Two beams run lengthwise under the deck of a pallet shuttle, and each lifts half of a 1,500 kg pallet and an 80 kg deck.

Datum: the beam's mid-length, its centreline, and the top of the forks it stands on; outward is away from the vehicle's middle.

- Two forks, each with M8 threads 15.8 mm outward, at ±551 and ±607 mm, and 6 mm dowels at ±540 and ±620 mm. The lifting force acts at ±571 mm.
- Deck sheet: underside at 60 mm; M8 screws from above, 16 mm inward, at 0 and ±521 mm. The tips of two M4 screws, which hold the load strip on the sheet, stand 1 mm out below it, 16 mm inward at ±726 mm.
- Vertical guide pins below, M8 thread on top, near ±684 mm; their place is adjusted at assembly.
- Free width: 34 mm inward (cable clips and a distributor under the deck, beside the left beam), 33 mm outward. End panels at ±740 mm.
- Pallets from 1,000 mm deep, evenly loaded.
- Indoor, dusty. 400 a year.

The deck's height over the forks sets 60 mm, and a 60 × 60 × 4 mm box section in S355 fills it. It needs only sawing to 1,466 mm and drilling, and a closed section resists the twist from screws and forks that sit off its centreline.

The worst bending is at mid-span with a 1,000 mm pallet centred. The payload gives 3.68 kN × 571 mm − 7.36 N/mm × 500²/2 = 1.18 kN m, and the deck brings it to about 1.22 kN m. The middle deck screw's hole weakens the upper wall just there, so the stress is about 95 MPa.

The deck screws need threads in a 4 mm wall, so the three holes are countersunk for M8 rivet nuts. Fork and pin screws sit on the lower wall inside the box. Holes of 15 and 22 mm in the upper wall let screw and socket through. The pin screws' lower holes are 11 mm, which gives 3 mm of adjustment.

CAD program (build123d, mm):

```python
"""Lift beam."""

import math
from build123d import *

CLEAR = {3: 3.4, 4: 4.5, 5: 5.5, 6: 6.6, 8: 9, 10: 11, 12: 13}
CHEEK_X = 308
CHAIN_10B = dict(pitch=15.875, roller=10.16, inside=9.65, link=13.28, pin=5.08, width=19.6, high=14.73, waist=11.8, plate=1.6, tooth=9.1)
PINION_TEETH, LIFT_TEETH = 15, 25
LIFT_LINKS = 92


def pitch_radius(chain, teeth):
    return chain["pitch"] / 2 / math.sin(math.pi / teeth)


def centre_distance(chain, small, large, links):
    """Distance between two sprockets at which a chain of so many pitches is taut."""
    step, distance = pitch_radius(chain, small) - pitch_radius(chain, large), links * chain["pitch"] / 2
    for _ in range(8):
        lean = math.asin(step / distance)
        distance = (links - small * (0.5 + lean / math.pi) - large * (0.5 - lean / math.pi)) * chain["pitch"] / 2 / math.cos(lean)
    return distance


LIFT_Y = centre_distance(CHAIN_10B, PINION_TEETH, LIFT_TEETH, LIFT_LINKS)
CRANK_X = CHEEK_X
CRANK_L = 76
ROLLER_W = 18
ROLLER_GAP = 0.8
ROLLER_X = CRANK_X + CRANK_L + ROLLER_GAP + ROLLER_W / 2
FORK_SCREW_Y = (-20, 36)
DOWEL_D = 6
DOWEL_Y = (-31, 49)
BEAM_X, BEAM_W, BEAM_H, BEAM_L, BEAM_WALL, BEAM_R = 378, 60, 60, 1466, 4, 6
ACCESS_D, PIN_ACCESS_D = 15, 22  # above the forks' and the guide pins' screws
RIVET_NUT = dict(hole=11, head=14, neck=9, long=16, thread=8)  # M8 with a countersunk head, in the beam's upper wall
PIN_Y = 684.5
PIN_SET = 0.3
PIN_FLOAT = 3  # of its screw in the beam, tightened with the pin on a feeler at its bushes' inner side and both beams in a spacing jig
STRIP_X = 409
STRIP_ROW, STRIP_MID_Y, STRIP_END_Y = 47, 521, 726
BEAM_SCREWS = [(STRIP_X - STRIP_ROW, k * STRIP_MID_Y) for k in (-1, 0, 1)]
UNDER = (Align.CENTER, Align.CENTER, Align.MAX)
UP = (0, 0, 1)
RIGHT = (1, 0, 0)


def on(point, way, x_way=None):
    """A place whose z points that way."""
    return Plane(point, x_way or (UP if way[0] else RIGHT), way).location


def holes(points, z, d, depth, sink=0, way=UP):
    """Holes into a face of the piece in hand, at (x, y) on the level z, or at (x, y, z); sink: a 90 degree countersink."""
    with Locations(*[on((*p, z)[:3], way) for p in points]):
        Cylinder(d / 2, depth, align=UNDER, mode=Mode.SUBTRACT)
        if sink:
            Cone(d / 2, sink / 2, (sink - d) / 2, align=UNDER, mode=Mode.SUBTRACT)


def opening(xs, ys, radius=0, mode=Mode.SUBTRACT):
    """A rectangle between two x and two y, in the sketch in hand."""
    with Locations((sum(xs) / 2, sum(ys) / 2)):
        if radius:
            RectangleRounded(abs(xs[1] - xs[0]), abs(ys[1] - ys[0]), radius, mode=mode)
        else:
            Rectangle(abs(xs[1] - xs[0]), abs(ys[1] - ys[0]), mode=mode)


FORK_SCREWS, FORK_DOWELS = ([(ROLLER_X - BEAM_X, end * (LIFT_Y + y)) for end in (-1, 1) for y in ys] for ys in (FORK_SCREW_Y, DOWEL_Y))
DOWEL_HOLE = DOWEL_D + 0.2
PIN_SCREWS = [(0, end * (PIN_Y - PIN_SET)) for end in (-1, 1)]
BEAM_NUTS = [(x - BEAM_X, y) for x, y in BEAM_SCREWS]
TIP_HOLES = [(STRIP_X - STRIP_ROW - BEAM_X, end * STRIP_END_Y) for end in (-1, 1)]  # room for two strip screws' tips

with BuildPart() as beam:
    with BuildSketch(Plane.XZ):
        opening((-BEAM_W / 2, BEAM_W / 2), (0, BEAM_H), BEAM_R, Mode.ADD)
        opening((BEAM_WALL - BEAM_W / 2, BEAM_W / 2 - BEAM_WALL), (BEAM_WALL, BEAM_H - BEAM_WALL), BEAM_R - BEAM_WALL)
    extrude(amount=BEAM_L / 2, both=True)
    holes(BEAM_NUTS, BEAM_H, RIVET_NUT["hole"], BEAM_WALL, RIVET_NUT["head"])
    holes(TIP_HOLES, BEAM_H, CLEAR[8], BEAM_WALL)
    holes(FORK_SCREWS, BEAM_H, ACCESS_D, BEAM_WALL)
    holes(PIN_SCREWS, BEAM_H, PIN_ACCESS_D, BEAM_WALL)
    holes(FORK_DOWELS, BEAM_WALL, DOWEL_HOLE, BEAM_WALL)
    holes(FORK_SCREWS, BEAM_WALL, CLEAR[8], BEAM_WALL)
    holes(PIN_SCREWS, BEAM_WALL, 8 + PIN_FLOAT, BEAM_WALL)

result = beam.part
```
